Two of these, one at each end, hang a 1U panel in a 19-inch rack, so 8,000 a year are needed. From the ears' front face, the panel's middle height and its centre line, the M6 rack holes are 465.1 mm apart across and 31.75 mm in height, the front is 482.6 mm wide and at most 43.6 mm high, and the case's sides are 420 mm apart with tapped M3 holes 11 and 24 mm back, 12.5 mm above and below the middle, for countersunk screws. Each end carries about 31 N and a moment of up to 2.5 N·m that tips the panel forward or back, and it must also hold the drawer's latch bolt, which is 10 mm high, reaches 2 mm beyond the case's side between 13.1 and 18.2 mm back, and pulls forward with 50 N; the posts leave 15 mm beside the case.

The tipping moment twists the flange between case and rack screws, and that sets the thickness. At 2 mm and 43.6 mm high the stress is 3 × 2,500 / (43.6 × 2²) ≈ 43 MPa; 1.2 mm would see 119 MPa, more than DC01 steel bears in shear.

It is an L with a 30 mm leg along the case. Four M3 screws share the moment, about 50 N on the worst, and their heads sit 0.2 mm under the face in coined countersinks. The rack slots are 11 × 7 mm and lie flat, so an M6 screw has 2.5 mm of play to each side.

A window of 6.6 × 13 mm in the leg takes the bolt, with 0.6 mm of play in front of it. Everything is symmetrical about the middle height, so the piece turned over fits the other end. One progressive die then makes all 8,000. Powder coating follows, with the countersinks masked for earthing.

CAD program (CadQuery, mm):

```python
"""Ear. The right ear, with x from the case's side; turned over, it is the left one."""

import cadquery as cq

SINK_D = 6.7
SINK_HOLE = 4.3
RACK_W, RACK_H, RACK_HOLES, RACK_RISE = 482.6, 43.6, 465.1, 31.75
EAR_T, EAR_LEG, EAR_R, EAR_END_R = 2, 30, 3.5, 2
SLOT_L, SLOT_W = 11, 7
EAR_SCREWS = [(y, z) for y in (11, 24) for z in (12.5, -12.5)]
KEEPER_Y, KEEPER_L, KEEPER_H, KEEPER_R = 15.8, 6.6, 13, 1  # window that takes the latch's bolt
CASE_W = 420

reach = (RACK_W - CASE_W) / 2
ear = (
    cq.Workplane("XY")
    .polyline([(0, EAR_LEG), (0, 0), (reach, 0), (reach, EAR_T), (EAR_T, EAR_T), (EAR_T, EAR_LEG)])
    .close()
    .extrude(RACK_H / 2, both=True)
    .edges(cq.selectors.NearestToPointSelector((0, 0, 0)))
    .fillet(2 * EAR_T)
    .edges(cq.selectors.NearestToPointSelector((EAR_T, EAR_T, 0)))
    .fillet(EAR_T)
    .edges("|Y and >X")
    .fillet(EAR_R)
    .edges("|X and >Y")
    .fillet(EAR_END_R)
)

ear = (
    ear.copyWorkplane(cq.Workplane("XZ", origin=((RACK_HOLES - CASE_W) / 2, EAR_T, 0)))
    .rarray(1, RACK_RISE, 1, 2)
    .slot2D(SLOT_L, SLOT_W)
    .cutBlind(EAR_T)
)

keeper = cq.Sketch().rect(KEEPER_L, KEEPER_H).vertices().fillet(KEEPER_R).reset()
ear = (
    ear.copyWorkplane(cq.Workplane("YZ", origin=(0, KEEPER_Y, 0)))
    .placeSketch(keeper)
    .cutBlind(EAR_T)
)

ear = (
    ear.copyWorkplane(cq.Workplane("YZ", origin=(EAR_T, 0, 0)))
    .pushPoints(EAR_SCREWS)
    .cskHole(SINK_HOLE, SINK_D, 90)
)

result = ear
```
